Design the moving arm of a hand-held caliper for dental crowns: a finger presses it to part the tips, and it points to the reading. Take the pivot's centre and mid-plane as datum, with x along the lever: it turns 33° on a 3.97 mm post between discs 1.46 mm apart, over a fixed eye 5.6 mm across at z = -0.71 to -0.06 mm; the handle's edge stops it about 34 mm out; the fixed jaw's 0.6 mm square tip meets it at 200°, 18 to 18.6 mm out, and a leaf spring in the same plane pushes on it 5.2 mm along and 1.5 mm to the side of the axis, away from the handle. The scale is a plate 1.42 mm thick from 76 mm out, with marks 0.43 mm apart running from 77 to at least 79.5 mm; 20,000 levers a year must take 50 N from a finger anywhere along them, and steam at 134 °C.

The finger wants a broad face and the scale a thin line, so one 5 mm strip serves both by a quarter twist between 28 and 54 mm, made while the steel is soft.

The material is 420 stainless, blanked from 1.52 mm strip and hardened to 49 HRC. With 50 N at the far end and the lever on its stop, the twist bears about 930 MPa, against a yield of about 1,360.

Up to the twist the faces are ground to 1.42 mm, for 0.04 mm of play between the discs. The eye is thinned to 0.65 mm to pass over the fixed one.

The end is sawn into a fork that clears the scale by 0.39 mm a side. It stops 79 mm out, so every mark shows beyond it, and is ground to a 0.2 mm edge by faces of 8° each, since all 50 N may come on one prong's end. The prong then bears at most about 1,200 MPa, 0.7 mm back from the edge; with faces of 5.5° it would bear about 1,750 MPa and bend. The jaw's faces taper by 4° each to a 0.6 mm tip.

The part in CadQuery (millimetres):

```python
"""Lever."""

import math
import cadquery as cq

STRIP = 1.52  # both arms are blanked from it
ARM_T = 1.42  # the frame, and the lever up to its twist, are ground on both faces when hard
JAW = 18  # pivot to the inner edges of the tips, which are what touches the work when the jaws are open
TIP = 0.6  # width and thickness of the measuring faces
JAW_TAPER = 4  # degrees on each face; the jaws' edges are only tumbled round
LEVER_TAPER_WAY = -40
TAPER_REACH = 5  # half the width over which it is ground
TIP_ANGLE = 166  # from the handle
LEVER_ANGLE = -34  # from the handle, with the jaws shut
PIVOT_D = 4
EYE_D = 5.6
EYE_T = 0.65
LAP_D = 6.2
ARM_W, ARM_Y = 5, -4  # width, and middle line beside the pivot
ARM_IN, ARM_OUT = ARM_Y + ARM_W / 2, ARM_Y - ARM_W / 2
SEAT_R = 0.5  # the corner between eye and arm, into which the leaf's end runs
TWIST_FROM, TWIST_TO = 28, 54
LEVER_JAW_IN = [(-14.2, -10, 5), (-7.1, -6.7, 10), (-1.2, -2.4, 3)]
LEVER_JAW_OUT = [(-14.9, -11.8, 5.8), (-2, ARM_OUT, 28), (TWIST_FROM, ARM_OUT, 0)]
POINTER = 79  # pivot to the pointer's end
KNIFE_ANGLE, KNIFE_EDGE = 8, 0.2  # degrees on each face, so that one prong's end bears 50 N
FORK_W = 4.4  # over the prongs' ends
FORK_ROOT, FORK_GAP = 74.8, 2.2  # the fork straddles the arc


def turned(x, y, angle):
    a = math.radians(angle)
    return cq.Vector(x * math.cos(a) - y * math.sin(a), x * math.sin(a) + y * math.cos(a), 0)


LEVER_TIP_ANGLE = TIP_ANGLE - LEVER_ANGLE


def round_corners(body, corners):
    for x, y, radius in corners:
        nearest = cq.selectors.NearestToPointSelector((x, y, 0))
        body = body.edges("|Z").edges(nearest).fillet(radius)
    return body


def lever_arm():
    """The lever from its jaw to the twist."""
    inner, outer = [turned(radius, 0, LEVER_TIP_ANGLE) for radius in (JAW, JAW + TIP)]
    points = [
        inner,
        *(c[:2] for c in LEVER_JAW_IN),
        (0, ARM_IN),
        (TWIST_FROM, ARM_IN),
        *(c[:2] for c in reversed(LEVER_JAW_OUT)),
        outer,
    ]
    arm = cq.Workplane("XY").polyline(points).close().extrude(ARM_T / 2, both=True)
    arm = round_corners(arm, LEVER_JAW_IN[:-1] + LEVER_JAW_OUT[:-1])
    eye = cq.Workplane("XY").circle(EYE_D / 2).extrude(ARM_T / 2, both=True)
    return round_corners(arm.union(eye), [(EYE_D / 2, ARM_IN, SEAT_R), LEVER_JAW_IN[-1]])


def twist_planes(steps=8):
    """Sections of the quarter turn, which sets in and runs out gently."""
    planes = []
    for k in range(steps + 1):
        a = math.radians(45 * (math.cos(math.pi * k / steps) - 1))
        planes.append(cq.Plane(
            cq.Vector(TWIST_FROM + k / steps * (TWIST_TO - TWIST_FROM), ARM_Y, 0),
            cq.Vector(0, math.cos(a), math.sin(a)),
            cq.Vector(1, 0, 0),
        ))
    return planes


def bevels(plane, land, angle, width, reach=8):
    """Two wedges that thin the strip toward the plane's +x, to a land at its origin."""
    rise = reach * math.tan(math.radians(angle))
    points = [(-reach, land / 2 + rise), (reach, land / 2 - rise), (reach, STRIP), (-reach, STRIP)]
    upper = cq.Workplane(plane).polyline(points).close().extrude(width, both=True)
    lower = cq.Workplane(plane).polyline([(x, -y) for x, y in points]).close().extrude(width, both=True)
    return upper.union(lower)


def jaw_bevels(angle, way):
    plane = cq.Plane(turned(JAW, 0, angle), turned(1, 0, angle + way), turned(0, -1, angle + way))
    return bevels(plane, TIP, JAW_TAPER, TAPER_REACH)


root, *twist = twist_planes()
sections = [cq.Workplane(root).rect(ARM_W, ARM_T).val()]  # the ground faces run out into the twist
sections += [cq.Workplane(plane).rect(ARM_W, STRIP).val() for plane in twist]
quarter_turn = cq.Workplane(obj=cq.Solid.makeLoft(sections))

# The lever beyond the twist, about its middle line
pointer = (
    cq.Workplane("XZ", origin=(0, ARM_Y, 0))
    .polyline([(TWIST_TO, -ARM_W / 2), (POINTER, -FORK_W / 2), (POINTER, FORK_W / 2), (TWIST_TO, ARM_W / 2)])
    .close()
    .extrude(STRIP / 2, both=True)
)
fork = cq.Workplane("XY", origin=(FORK_ROOT, ARM_Y, 0)).box(POINTER, ARM_W, FORK_GAP, centered=(False, True, True))
knife_plane = cq.Plane(cq.Vector(POINTER, ARM_Y, 0), cq.Vector(1, 0, 0), cq.Vector(0, 0, 1))

lap = cq.Workplane("XY", origin=(0, 0, -ARM_T / 2)).circle(LAP_D / 2).extrude(ARM_T - EYE_T)
pivot = cq.Workplane("XY").circle(PIVOT_D / 2).extrude(ARM_T, both=True)

lever = (
    lever_arm()
    .union(quarter_turn)
    .union(pointer)
    .cut(fork)
    .cut(jaw_bevels(LEVER_TIP_ANGLE, LEVER_TAPER_WAY))
    .cut(bevels(knife_plane, KNIFE_EDGE, KNIFE_ANGLE, ARM_W))
    .cut(lap)
    .cut(pivot)
)

result = lever
```
